The vertical slide of a router head runs on two linear rails, which must stand off the carriage plate to leave room for a ball screw between them. Each rail needs a support.

**Interfaces**
- Carriage plate: aluminium, flat, with two 5 mm dowel pins that project 6 mm, 360 mm apart on the rail's line, and M5 threads at the rail's pitch.
- Rail: 460 mm long, 20 mm wide, with M5 screws every 60 mm. Rail and block together are 30 mm high.
- The slide's back must run 45 mm from the plate.
- Blocks are 44 mm wide, and their underside runs 4.6 mm above the rail's base.

**Loads:** up to 400 N from one block, off the plate or sideways.

**Accuracy:** the rail must come out straight and in the right place without measuring.

600 a year, in wood dust.

45 mm less the 30 of rail and block leaves 15 mm, so that is the support's thickness. It is as long as the rail and 25 mm wide.

The rail is pushed against a shoulder along one side, which straightens it as the screws are tightened. The shoulder is 2 mm high and leaves 2.6 mm under the passing blocks. It also takes side load in one direction.

The dowels place the support on the plate. One sits in a close hole, the other in a slot 7 mm long, so a small error in their distance doesn't stop assembly. Both lie midway between screw holes.

Eight 5.5 mm holes let the rail's own screws pass through into the plate, and no others are needed.

6061-T6 flat bar expands with the aluminium plate. The back is milled first with hole and slot, then seat and shoulder from that face. It is anodised, with the fits masked.

CAD program (CadQuery, mm):

```python
"""Riser. Its shoulder lines the rail up."""

import cadquery as cq

CLEAR = {3: 3.4, 4: 4.5, 5: 5.5, 6: 6.6, 8: 9, 12: 13.5}
DOWEL_FIT = 0.02  # a dowel's hole is this much under size where it is pressed, and over size where it slides
RAIL_PITCH = 60
RAIL = {25: dict(w=23, h=22, screw=6, sink=9), 20: dict(w=20, h=17.5, screw=5, sink=8.5)}
LAND_SHOULDER = 2
RISER_W = 25
RISER_T = 15
Z_RAIL_L = 460
Z_DOWEL = 5
Z_DOWEL_DEPTH = 9
RISER_DOWELS = (-180, 180)
Z_DOWEL_SLOT = 7  # one dowel sits in a hole, the other in a slot that takes up their distance


def row(length, pitch):
    """Evenly spaced places about the middle of a length."""
    count = int(length // pitch) + (length % pitch >= pitch / 2)
    return [pitch * (k - (count - 1) / 2) for k in range(count)]


result = (
    cq.Workplane("YZ")
    .polyline([
        (-RISER_W / 2, 0),
        (RISER_W / 2, 0),
        (RISER_W / 2, RISER_T + LAND_SHOULDER),
        (RAIL[20]["w"] / 2, RISER_T + LAND_SHOULDER),
        (RAIL[20]["w"] / 2, RISER_T),
        (-RISER_W / 2, RISER_T),
    ])
    .close()
    .extrude(Z_RAIL_L / 2, both=True)
    .copyWorkplane(cq.Workplane("XY"))
    .pushPoints([(RISER_DOWELS[0], 0)])
    .circle((Z_DOWEL + DOWEL_FIT) / 2)
    .cutBlind(Z_DOWEL_DEPTH)
    .copyWorkplane(cq.Workplane("XY"))
    .pushPoints([(RISER_DOWELS[1], 0)])
    .slot2D(Z_DOWEL_SLOT, Z_DOWEL + DOWEL_FIT)
    .cutBlind(Z_DOWEL_DEPTH)
    .copyWorkplane(cq.Workplane("XY"))
    .pushPoints([(x, 0) for x in row(Z_RAIL_L, RAIL_PITCH)])
    .circle(CLEAR[5] / 2)
    .cutBlind(RISER_T)
)
```
